A pipetting arm or stirrer in a laboratory analyzer turns up to 150° either way from home, and after power-up its controller must know which way home lies. Design the piece that turns with the shaft and tells this to one light barrier. All sizes are from the shaft's axis: the shaft is 18 mm in diameter, and the pulley above offers a flat face 46 mm across with two M3 holes at radius 19, at 0° and 180°. The barrier stands at 180°; its slot is 5 mm wide, opens at radius 31.5 and ends at radius 39, and its middle lies 0.4 mm below the pulley's face. 3,500 are needed a year.

One barrier gives only light or dark, so the vane covers half a turn. Anywhere within 150° of home, the signal names the side, and the vane's edge is home itself. That edge lies on the line through the two screws, which puts it in the barrier at 180°.

The disc is cut by laser from 0.8 mm stainless steel 304. It is flat, needs no coating, and runs in the middle of the slot with 2.1 mm above and below. The vane's radius of 37 mm reaches 5.5 mm into the slot and stays 2 mm off its end. The other half has a radius of 30 mm and passes 1.5 mm inside the barrier's mouth.

The 22 mm bore clears the shaft by 2 mm all round. Two 3.4 mm holes take the M3 screws.

The part in CadQuery (millimetres):

```python
"""Swing disc. A vane over half the turn: its edge marks home, and light or dark tells on which side of home the arm stands."""

import math
import cadquery as cq

CLEAR = {2: 2.4, 2.5: 2.9, 3: 3.4, 4: 4.5, 5: 5.5, 6: 6.6, 8: 9}


def polar(r, angle, centre=(0, 0)):
    return (centre[0] + r * math.cos(math.radians(angle)), centre[1] + r * math.sin(math.radians(angle)))


def ring(r, count, start=0, centre=(0, 0)):
    return [polar(r, start + 360 * k / count, centre) for k in range(count)]


DISC_BOLTS = ring(19, 2)
DISC_R, VANE_R = 30, 37

vane = (
    cq.Workplane("XY")
    .moveTo(-VANE_R, 0)
    .threePointArc((0, -VANE_R), (VANE_R, 0))
    .close()
    .extrude(0.8)
)

result = (
    cq.Workplane("XY")
    .circle(DISC_R)
    .extrude(0.8)
    .union(vane)
    .faces(">Z")
    .workplane(origin=(0, 0, 0))
    .hole(2 * 11)
    .pushPoints(DISC_BOLTS)
    .hole(CLEAR[3])
)
```
